- Carries two drive wheels and a bevel pinion under a small floor robot; 206 rpm, greased, damp dust about.
- Datum: the middle of the axle, x along it.
- Bearings: plastic half shells, 2.15 across, from x 7.7 to 8.9 on both sides.
- Wheels: blind bores of 1.98, from x ±9.1 to ±15.5, pressed on from the ends.
- Pinion: bore 2.38 from x 4.8 to 6.9, with a front opening 3.4 across. It goes on from the +x end, over the wheel's seat, and needs a positive stop at x 4.8.
- A screw head hangs 1.7 above the axis within 2.2 of the middle.
- Load: 1.35 N of weight on the two wheels, centred at x ±13, and 58 mN m if one wheel is held by hand. The pinion's teeth then push across the axle with 20 N at x 5.5.
- 300,000 a year.

Pinion and wheels share one shaft, and the pinion has to pass a wheel seat that is knurled. So the middle is 2.4 mm thick and the ends 2.0, and the pinion slides over the ends without touching the ridges.

Cold heading from wire makes the steps and the stop quickly and without waste. The collar, 3.2 mm across, is upset at x 4.0 to 4.8. The seats under the pinion and both wheels are knurled, and nickel plating keeps off rust.

The thick part ends in short cones at x ±7.55, 0.15 short of the bearings, and passes 0.5 mm under the screw head. The wheels' hubs leave the axle 0.2 mm of float each way, so a cone can enter its bearing by 0.05 and rub on the edge; it is 2.06 across there and cannot jam in the 2.15 bore. The length of 31 mm lets both wheels bottom on the ends, which sets the track.

With one wheel held, the 2 mm end sees 16 × 58 / (π × 2³) = 37 MPa in shear. The nearer bearing's 17 N bends the pinion's seat by 17 × 2.8 / 1.36 = 35 MPa. Both are low for this steel.

The model, in FreeCAD:

```python
"""Axle, drawn upright: z runs from its -x end, so the brief's x is z - 15.5. Its middle is thicker, so that the pinion passes clear over the wheel's knurl; a collar stops the pinion. The knurls are not drawn."""

import FreeCAD as App
import Part
from FreeCAD import Vector

THIN = 1.2
PIN_D = 2
AXLE_L = 31
TURRET_HALF = 8.9
PINION_SEAT_D, PINION_FRONT = 2.4, 4.8
PIN_HEAD_D = 3.2
PIN_HEAD_H = 0.8


def turned(*profile):
    """Revolves a profile of (radius, z) about an upright axis."""
    points = [Vector(r, 0, z) for r, z in profile]
    face = Part.Face(Part.makePolygon(points + points[:1]))
    return face.revolve(Vector(0, 0, 0), Vector(0, 0, 1), 360)


def pin_profile(length):
    r = PIN_D / 2
    return [(0, 0), (r - 0.2, 0), (r, 0.3), (r, length - 0.3), (r - 0.2, length), (0, length)]


def collar_profile(r, foot):
    """A collar that is upset on a shaft of radius r."""
    rim, top = PIN_HEAD_D / 2, foot + PIN_HEAD_H
    return [(r, foot), (rim - 0.15, foot), (rim, foot + 0.15), (rim, top - 0.15), (rim - 0.15, top), (r, top)]


AXLE_STEP = TURRET_HALF - THIN - 0.5
AXLE_PROFILE = [*pin_profile(AXLE_L)[:3],
                *[(r, AXLE_L / 2 + z) for r, z in ((PIN_D / 2, -AXLE_STEP - 0.35), (PINION_SEAT_D / 2, -AXLE_STEP), *collar_profile(PINION_SEAT_D / 2, PINION_FRONT - PIN_HEAD_H),
                                                   (PINION_SEAT_D / 2, AXLE_STEP), (PIN_D / 2, AXLE_STEP + 0.35))],
                *pin_profile(AXLE_L)[3:]]

result = turned(*AXLE_PROFILE)
Part.show(result)
```
